A spring balancer pulls on each side of a robot's lower arm. Please design the pin that it hooks onto.

The arm has a milled face, z = 0, with an M27 × 2 thread through a wall 46 mm thick. Other parts swing close behind that wall, so nothing may come through. The balancer's eye is 25 thick and centred at z = 106. Its spherical bearing has a bore of 30 and a width of 22, and the ring is reached through an opening 42 across. A 60 mm cap with one M10 screw will clamp the ring from outside.

The pull is square to the pin, rises to 8.8 kN as the arm leans, and swings with every move, all day. The pin must never work loose. 2,000 a year.

The pull acts 106 mm out from the arm, so it bends the pin with 8,800 × 0.106 = 933 N m at the face. A thread alone would soon work loose under that. The pin therefore has a collar of 68 mm that is drawn hard against the arm.

So wide a collar takes more of the torque than a bolt's head does: its friction acts at a mean radius of 23 mm, and that of the thread at about 15. With a friction of 0.15, each kN of clamping force takes 0.3 + 0.15 × (15 + 23) = 6.0 N m. Tightened to 900 N m, the M27 thread clamps with about 900 / 6.0 = 150 kN, and the joint begins to open only at about 150 × 9.6 = 1,440 N m. Even with a friction of 0.2 it clamps with 900 / 7.9 = 114 kN and opens at about 1,090 N m, so the collar stays closed at full pull. 600 N m would not ensure that. With a friction of only 0.1 the force rises to 220 kN, which with the twist stresses the 24 mm neck behind the thread to about 550 MPa; the heat-treated steel below yields at about 650.

This calls for heat-treated 42CrMo4 bar, turned and threaded. The threaded end is 36 long and stays inside the 46 mm wall. The collar runs to z = 90, 3.5 mm short of the eye. A step of 36 enters the 42 opening and meets the bearing's ring. The 30 mm seat is 0.3 shorter than the ring, so that the cap clamps the ring and not the pin. Two flats, 60 apart, take the spanner.

The model, in build123d:

```python
"""Upper stud."""

import math
from functools import cache
from typing import NamedTuple
from build123d import *

BALANCER_Y = 228
PITCH = {3: 0.5, 4: 0.7, 5: 0.8, 6: 1, 8: 1.25, 10: 1.5, 12: 1.75, 16: 2}
CLEARANCE = {3: 3.4, 4: 4.5, 5: 5.5, 6: 6.6, 8: 9, 10: 11, 12: 13.5, 16: 17.5}
COUNTERBORE = {4: 8, 5: 10, 6: 11, 8: 15, 10: 18, 12: 20, 16: 26}
SCREW_HEAD = {3: (5.5, 2.5), 4: (7, 3), 5: (8.5, 4), 6: (10, 5), 8: (13, 6), 10: (16, 8), 12: (18, 10), 16: (24, 14)}  # ISO 4762: head, key
SIDES = (-1, 1)  # near, far


def polar(r, angle):
    return r * math.cos(math.radians(angle)), r * math.sin(math.radians(angle))


def circle_of(d, count, first=None):
    """Evenly spaced spots; they straddle the x axis unless the first angle is given."""
    return [polar(d / 2, (180 / count if first is None else first) + 360 * k / count) for k in range(count)]


def rect(x0, x1, y0, y1, r):
    return [(x0 + r, y0 + r, r), (x1 - r, y0 + r, r), (x1 - r, y1 - r, r), (x0 + r, y1 - r, r)]


def tangents(circles):
    """Start, end and heading of the straight from each circle (x, y, r) to the next, counter-clockwise; r < 0 is a hollow."""
    lines = []
    for (x0, y0, r0), (x1, y1, r1) in zip(circles, circles[1:] + circles[:1]):
        heading = math.atan2(y1 - y0, x1 - x0) + math.asin((r0 - r1) / math.hypot(x1 - x0, y1 - y0))
        out = Vector(math.sin(heading), -math.cos(heading))
        lines.append((Vector(x0, y0) + out * r0, Vector(x1, y1) + out * r1, heading))
    return lines


def contour(circles):
    """The face inside a belt laid round the circles."""
    if len(circles) == 1:
        x, y, r = circles[0]
        return Face(Wire.make_circle(r, Plane((x, y, 0))))
    lines, edges = tangents(circles), []
    for (x, y, r), (_, arrive, before), (leave, end, after) in zip(circles, lines[-1:] + lines, lines):
        middle = before + ((after - before) % math.tau if r > 0 else -((before - after) % math.tau)) / 2
        edges += [Edge.make_three_point_arc(arrive, (x + r * math.sin(middle), y - r * math.cos(middle)), leave), Edge.make_line(leave, end)]
    return Face(Wire(edges))


def prism(circles, z0, z1, plane=Plane.XY):
    return Solid.extrude(plane.offset(z0) * contour(circles), plane.z_dir * (z1 - z0))


def revolved(points, plane=Plane.XY):
    """A solid from its half section (r, z)."""
    points = [p for p, q in zip(points, points[1:] + points[:1]) if math.dist(p, q) > 1e-6]
    return plane * Solid.revolve(Face(Wire.make_polygon([(r, 0, z) for r, z in points])), 360, Axis.Z)


class Round(NamedTuple):
    """A turned shape: from z = start, steps (diameter, up to z) outside and inside; every outer corner has a lead-in."""

    start: float
    outside: list
    inside: list = ()
    edge: float = 0.5

    def line(self, steps, way):
        points, z0 = [], self.start
        for k, (d, z1) in enumerate(steps):
            drops = [way * (d - steps[j][0]) / 2 if 0 <= j < len(steps) else self.edge for j in (k - 1, k + 1)]
            c0, c1 = (min(max(drop, 0), self.edge) if d else 0 for drop in drops)
            points += [(d / 2 - way * c0, z0), (d / 2, z0 + c0), (d / 2, z1 - c1), (d / 2 - way * c1, z1)]
            z0 = z1
        return points

    @property
    def end(self):
        return self.outside[-1][1]

    def section(self):
        return self.line(self.outside, 1) + self.line(self.inside or [(0, self.end)], -1)[::-1]

    def solid(self, plane=Plane.XY):
        return revolved(self.section(), plane)


class Pocket(NamedTuple):
    """A face or recess inside a contour."""

    name: str
    plane: Plane
    circles: list
    depth: float = 0
    over: float = 6

    def solids(self):
        return [prism(self.circles, -self.depth, self.over, self.plane)]


class Holes(NamedTuple):
    """Drilled holes, of full size to `depth`; tapped at that size to `thread`; kind: drill, flat (bottomed) or ream."""

    name: str
    plane: Plane
    spots: list
    d: float
    depth: float
    over: float = 0
    thread: float = 0
    kind: str = "drill"
    fine: float = 0

    @property
    def pitch(self):
        return self.fine or PITCH[self.d]

    @property
    def drill(self):
        return round(self.d - self.pitch + 0.01, 1) if self.thread else round(self.d - 0.2, 1) if self.kind == "ream" else self.d

    @property
    def sized(self):
        """How deep the tap or the reamer goes."""
        return self.depth - 0.5 if self.kind == "ream" else self.thread

    def solids(self):
        r, top = self.drill / 2, self.over + 0.5
        point = 0 if self.kind == "flat" else r / math.tan(math.radians(59))
        step = [(r, -self.sized), (self.d / 2, -self.sized)] if self.sized else []
        hole = revolved([(0, -self.depth - point), (r, -self.depth), *step, (self.d / 2, top), (0, top)])
        return [self.plane * Pos(x, y) * hole for x, y in self.spots]

    def threads(self):
        ends = [[tuple(self.plane.from_local_coords((x, y, z))) for z in (0, -self.thread)] for x, y in self.spots]
        return [{"male": False, "d": self.d, "pitch": self.pitch, "from": a, "to": b} for a, b in ends]


def tapped(name, plane, spots, m, thread, fine=0):
    return Holes(name, plane, spots, m, thread + math.ceil(2 * (fine or PITCH[m])), thread=thread, fine=fine)


class Screws(NamedTuple):
    """A set of cap screws. Its plane lies on the tapped piece and looks toward the heads, `grip` away."""

    m: int
    length: int
    grip: float
    spots: list

    def taps(self, name, plane, through=0):
        return tapped(name, plane, self.spots, self.m, math.ceil(max(self.length - self.grip, through) + 2 * PITCH[self.m]))

    def holes(self, name, plane, sunk=0, thick=None):
        seat = plane.offset(self.grip)
        seats = [Holes(name + " seats", seat, self.spots, COUNTERBORE[self.m], 0, sunk, kind="flat")] if sunk else []
        return [*seats, Holes(name, seat, self.spots, CLEARANCE[self.m], (thick or self.grip) + 1)]

    def placed(self, *places):
        return [place * Pos(x, y, self.grip) * make_cap_screw(self.m, self.length) for place in places for x, y in self.spots]

    @property
    def bought(self):
        return f"ISO4762 M{self.m}x{self.length}"


EYE_BEARING = (30, 47, 22)


class Pivot(NamedTuple):
    """A flanged pin through a fork, with two tapered roller bearings in the eye between its ears."""

    bearing: tuple
    seal: tuple
    inner: float  # from the middle to the bearings
    eye: float  # to the eye's faces
    ear: float  # to the ears' outer faces
    flange: tuple  # diameter, height
    nut: tuple  # pitch, outside, height
    screws: Screws

    @property
    def outer(self):
        return self.inner + self.bearing[2]


ELBOW_PIVOT = Pivot((60, 95, 23), (75, 95, 10), 37, 72, 122, (136, 18), (2, 80, 11), Screws(8, 25, 9, circle_of(110, 6)))
STUD_M, STUD_PITCH, STUD_THREAD = 27, 2, 36
UPPER_STUD = (ELBOW_PIVOT.ear, 68)
STUD_SCREWS = Screws(10, 25, 5, [(0, 0)])


def turned(shape, *cuts):
    with BuildPart() as part:
        with BuildSketch(Plane.XZ):
            add(Face(Wire.make_polygon(list(dict.fromkeys(shape.section())))))
        revolve(axis=Axis.Z)
        for cut in cuts:
            add(cut if isinstance(cut, Solid) else cut.solids(), mode=Mode.SUBTRACT)
    return part.part


def stud_shape(seat, collar):
    """From its seat, z = 0, out to the eye's bearing."""
    bearing = BALANCER_Y - EYE_BEARING[2] / 2 - seat
    return Round(-STUD_THREAD, [(STUD_M, -6), (STUD_M - 1.5 * STUD_PITCH, 0), (collar, bearing - 5), (36, bearing), (EYE_BEARING[0], bearing + EYE_BEARING[2] - 0.3)], edge=1)


def stud_cuts(seat, collar):
    shape, flat = stud_shape(seat, collar), collar / 2 - 4
    flats = [Pocket("spanner flat", Plane.XY.offset(shape.outside[2][1]), rect(*sorted((side * flat, side * (flat + 25))), -30, 30, 11), 12, 1) for side in SIDES]
    return [*flats, STUD_SCREWS.taps("cap thread", Plane.XY.offset(shape.end))]


@cache
def make_cap_screw(m, length):
    head, key = SCREW_HEAD[m]
    tip = min(0.12 * m, 0.6)
    with BuildPart() as part:
        add(revolved([(0, -length), (m / 2 - tip, -length), (m / 2, tip - length), (m / 2, 0), (head / 2, 0), (head / 2, 0.9 * m), (head / 2 - 0.09 * m, m), (0, m)]))
        with BuildSketch(Plane.XY.offset(m)):
            RegularPolygon(key / 2, 6, major_radius=False)
        extrude(amount=-0.55 * m, mode=Mode.SUBTRACT)
    return part.part


result = turned(stud_shape(*UPPER_STUD), *stud_cuts(*UPPER_STUD))
```
